A strain wave gear works between this piece and the housing of a robot arm's joint. The housing turns; the piece stands still, screwed into the link nearer the base. Measure z from its gear end toward that link.

At z 0 an output shaft with a Ø16 spigot, 3 long, and the gear's cup are clamped on by eight M5 screws of class 12.9 on Ø24, which reach 7.5 mm in. Four Ø3 pins on Ø27, midway between screws, reach 3.7 mm. A crossed roller bearing with a Ø40 bore sits from z 0 to 10, with a 0.2 mm shim behind it. A Ø50 lip seal runs from z 11 to 15, where the turning housing ends. From z 15.5 to 28.5 the link offers a Ø78 socket with twelve radial M4 screws at mid-depth and a Ø3 dowel 35 mm off-axis. A cable liner, Ø13 with a Ø15.6 collar at the gear end, passes through the middle, and the cable turns sideways beyond it. Torque and tilting moment each reach 157 N m. Yearly need: 1,000.

Threads, a bearing seat and 157 N m in little room call for steel, so I turn it from 42CrMo4 bar and drill it in a jig. The bearing sits on Ø40. The step behind it, Ø50, backs the shim and serves as the seal's track.

With about 10 kN in each M5 and a friction of 0.15, the eight screws hold 8 × 10,000 × 0.15 × 0.012 = 144 N m; the four pins take the other 13 N m and supply the margin. Between a pin hole and the nearest thread 1.2 mm of steel remains.

The link end is a cup, Ø77.96 outside and Ø62 inside. Its 8 mm wall takes the radial M4 threads, and its hollow gives the cable room to turn. The 4 mm web behind carries the tilting moment: about 80 N per mm of the Ø50 step, over a 6 mm arm, bends it to roughly 180 MPa. A bevelled Ø13.1 throat takes the liner.

The part in FreeCAD (millimetres):

```python
"""Shoulder output flange. Here z runs against the brief's: the gear end lies at z -36.5, the link end at z -65."""

import math

import FreeCAD as App
import Part
from FreeCAD import Vector

SEAM = 0.5  # gap between two links that turn on each other
SLIP = 0.04  # play of spigots and pilots, on the diameter
SHAFT_PILOT = 3
LINER_WALL, LINER_PLAY = 0.5, 0.1
SHIM = 0.2  # picked from a set when the bearing is fitted
CUP_PIN, CUP_PIN_EDGE = (3, 10), 2.5  # in every second gap between the cup's screws, so far inside its boss
PIN_SINK = 0.2
DOWEL_ROOM = 0.8  # under a dowel's or pin's end
PITCH = {4: 0.7, 5: 0.8}

passage = 12  # the liner in the output shaft's bore, outside
front = 51.5
band = 13
# socket and spigot under the band
socket = 78
hollow = 62
radial = (12, 4, 10)  # count, thread, length
dowel = (3, 8)  # diameter, length
flange_web = 4
# output bearing
roller = (40, 65, 10)  # bore, outside, width
ring_thick = 5
seal = (50, 58)  # shaft, outside
disc = (49, 2.5)  # diameter, thickness
# strain wave set
boss = (32, 16, 4)  # outside, bore, thickness
cup_screws = (24, 8, 5, 16)  # circle, count, thread, length
washer_thick = 2

z_bearing = ring_thick - front
z_disc = z_bearing + roller[2]
z_cup = z_disc + disc[1]
z_cup_pin = z_cup + boss[2] - PIN_SINK - CUP_PIN[1]
z_mouth = -front - SEAM
z_collar = z_disc - SHAFT_PILOT - LINER_WALL
dowel_radius = (socket + hollow) / 4


def polar(radius, degrees):
    return radius * math.cos(math.radians(degrees)), radius * math.sin(math.radians(degrees))


def circle_of(radius, count, start=0):
    return [polar(radius, start + 360 * k / count) for k in range(count)]


def outline(corners):
    """The points of a turned outline. A corner is (radius, z), or (radius, z, chamfer)."""
    points = []
    for k, (r, z, *size) in enumerate(corners):
        if not size:
            points.append((r, z))
            continue
        for other in (corners[k - 1], corners[(k + 1) % len(corners)]):
            share = size[0] / math.dist((r, z), other[:2])
            points.append((r + (other[0] - r) * share, z + (other[1] - z) * share))
    return points


def turned(points):
    """A round piece from half its section, revolved about z."""
    corners = [Vector(r, 0, z) for r, z in points]
    half = Part.Face(Part.makePolygon(corners + corners[:1]))
    return half.revolve(Vector(0, 0, 0), Vector(0, 0, 1), 360)


def drilled(at, along, d, depth, thread=0, thread_depth=0):
    """A hole from its mouth along a direction. Threads are drawn at their major diameter."""
    r = d / 2
    wide = max(r, thread / 2)
    edge = [(0, -0.5), (wide, -0.5)]
    edge += [(wide, thread_depth), (r, thread_depth)] if thread else []
    edge += [(r, depth), (0, depth + 0.6 * r)]
    tool = turned(edge)
    tool.Placement = App.Placement(Vector(*at), App.Rotation(Vector(0, 0, 1), Vector(*along)))
    return tool


def tapped(at, along, thread, deep, through=False):
    pitch = PITCH[thread]
    return drilled(at, along, round(thread - pitch, 2), deep + (2.5 if through else 3) * pitch, thread, deep + 2 * pitch * through)


def spigot_holes():
    wall = (socket - hollow) / 2
    holes = [tapped((*polar((socket - SLIP) / 2, a), z_mouth - band / 2), (*polar(-1, a), 0), radial[1], wall, through=True)
             for a in [(k + 0.5) * 360 / radial[0] for k in range(radial[0])]]
    # a dowel is tight in the spigot and only clocks the socket
    holes.append(drilled((dowel_radius, 0, z_mouth - band), (0, 0, 1), dowel[0], dowel[1] / 2 + DOWEL_ROOM))
    return holes


def flange_outline():
    spigot, end, web = (socket - SLIP) / 2, z_mouth - band, z_mouth - flange_web
    seat, land, bore = roller[0] / 2, seal[0] / 2, boss[1] / 2  # the bearing and the output shaft are transition fits, js5 and H6
    shoulder, ledge, throat = z_bearing - SHIM, z_collar - LINER_WALL - LINER_PLAY, (passage + LINER_PLAY) / 2 + LINER_WALL
    return [(hollow / 2, end, 0.3), (spigot, end, 0.5), (spigot, z_mouth, 0.3), (land, z_mouth), (land, shoulder, 0.5), (seat, shoulder),
            (seat, z_disc, 0.4), (bore, z_disc, 0.4), (bore, ledge), (throat, ledge), (throat, web, 1), (hollow / 2, web)]


def flange_holes():
    circle, count, thread, length = cup_screws
    reach = length - washer_thick - boss[2] - disc[1]
    cup_pins = circle_of(boss[0] / 2 - CUP_PIN_EDGE, count // 2, 180 / count)
    return [*(tapped((x, y, z_disc), (0, 0, -1), thread, reach + 2 * PITCH[thread]) for x, y in circle_of(circle / 2, count)),
            *(drilled((x, y, z_disc), (0, 0, -1), CUP_PIN[0], z_disc - z_cup_pin + DOWEL_ROOM) for x, y in cup_pins),
            *spigot_holes()]


def make_output_flange():
    flange = turned(outline(flange_outline()))
    return flange.cut(flange_holes())


result = make_output_flange()
Part.show(result)
```
